- One of two coaxial pivots on which an exhibition robot's torso bows 15° each way.
- Datum: the outer face of the fixed fork cheek, measured inward along the axis.
- A ball bearing of 12 mm bore lies from 1 to 7 mm. Its inner ring is 16 mm across. A 27 mm recess surrounds its outer end.
- The moving block begins at 8 mm. It has a 12 mm bore and, at 15 mm, an M5 tapped hole that meets the bore from above. From 19 mm on, a level 12 mm cross bore cuts through the pin's bore.
- The opposite pin comes in from the other side; the middle plane is at 25 mm.
- On one side, an encoder reads a 6 × 2.5 mm disc magnet whose face lies at 0. The encoder's holder covers the recess, so nothing may stand out. Both sides should use the same part.
- Load: 1,100 N across the pin, from two 1,000 N drives and the upper body, shared by two pins.
- Indoors; 12 a year.

The pin must carry 1,100 N, turn with the block and hold a magnet without weakening its field. Stainless 303 is practically non-magnetic, so the magnet can sit flush in a 6.1 mm pocket, 2.5 mm deep. It also turns easily from bar and needs no coating.

The shank is 11.99 mm, a sliding fit in the bearing. From bearing centre to block is 4 mm, so bending is 1,100 × 4/170 = 26 MPa.

A head 14.5 mm across and 1 mm thick fills the space outside the bearing. It bears on the 16 mm inner ring and stays clear of the outer one. The pin is 22 mm long, which puts 14 mm of it in the block and stops 3 mm short of the middle plane. The first 11 mm of that seat are whole; along the last 3 mm the cross bore opens its sides.

A flat 0.8 mm deep and 5.6 mm long is milled under the M5 hole. A set screw in it holds the pin both endways and in rotation, so the encoder's zero stays put.

CAD program (build123d, mm):

```python
"""Bow pin. The cheek's outer face is z = 0, and inward is -z; +x points up, to the set screw."""

import math
from build123d import *

X, Y, Z = Vector(1, 0, 0), Vector(0, 1, 0), Vector(0, 0, 1)
CUT = Mode.SUBTRACT
SLIP = 0.01
FLAT = 0.8
COLLAR_RISE = 2.5
MAGNET_D = 6
MAGNET_T = 2.5
FORK_IN = 18
FORK_T = 7
PIN_SEAT = 14
CROSS_X = FORK_IN - 1
PIN_HEAD = 1
BOW_SET = 10


def aim(at, way=Z, across=None):
    """A place at a point, with its z along way."""
    way = Vector(way).normalized()
    across = Vector(across or (X if abs(way.X) < 0.9 else Y))
    return Plane(at, x_dir=across - way * across.dot(way), z_dir=way).location


def outline(corners):
    """A face from corners (u, v) or (u, v, radius)."""
    ends = []
    for before, corner, after in zip([corners[-1], *corners], corners, [*corners[1:], corners[0]]):
        tip = Vector(corner[:2])
        a, b = (Vector(before[:2]) - tip).normalized(), (Vector(after[:2]) - tip).normalized()
        radius, half = corner[2] if len(corner) > 2 else 0, math.radians(a.get_angle(b)) / 2
        leg = radius / math.tan(half)
        ends.append([tip + a * leg, tip + (a + b).normalized() * (radius / math.sin(half) - radius), tip + b * leg] if radius else [tip])
    edges = []
    for this, following in zip(ends, [*ends[1:], ends[0]]):
        edges += [Edge.make_three_point_arc(*this)] if len(this) == 3 else []
        edges += [Edge.make_line(this[-1], following[0])] if (this[-1] - following[0]).length > 1e-6 else []
    face = Face(Wire(edges))
    return face if face.normal_at().Z > 0 else -face


def block(xs, ys, zs, mode=Mode.ADD):
    """A box between limits; a single number is a size about the middle."""
    spans = [sorted(s) if isinstance(s, tuple) else (-s / 2, s / 2) for s in (xs, ys, zs)]
    with Locations(tuple(s[0] for s in spans)):
        Box(*(s[1] - s[0] for s in spans), align=Align.MIN, mode=mode)


def turned(profile, points=((0, 0, 0),), way=Z, mode=Mode.ADD):
    """A profile of (diameter, height) revolved at each point."""
    for point in points:
        section = aim(point, way) * (Plane.XZ * outline([(d / 2, *rest) for d, *rest in profile]))
        revolve(section, Axis(point, way), mode=mode)


def notch(d, screw, z):
    """The flat for a set screw, on the +x side of a pin."""
    block((d / 2 - FLAT, d), d, (z - screw / 2 - 0.3, z + screw / 2 + 0.3), CUT)


def magnet_seat(z, way, proud=0):
    """The end of a turned profile with the pocket for an encoder magnet whose face lies at z."""
    return [(MAGNET_D + 0.1, z + way * proud), (MAGNET_D + 0.1, z + way * MAGNET_T), (0, z + way * MAGNET_T)]


out, head = FORK_IN + FORK_T, 12 + COLLAR_RISE
length = out - CROSS_X + PIN_SEAT
with BuildPart() as pin:
    turned([(0, -length), (11, -length), (12 - SLIP, 0.5 - length), (12 - SLIP, -PIN_HEAD), (head, -PIN_HEAD), (head, 0), *magnet_seat(0, -1)])
    notch(12, 5, BOW_SET - out)

result = pin.part
```
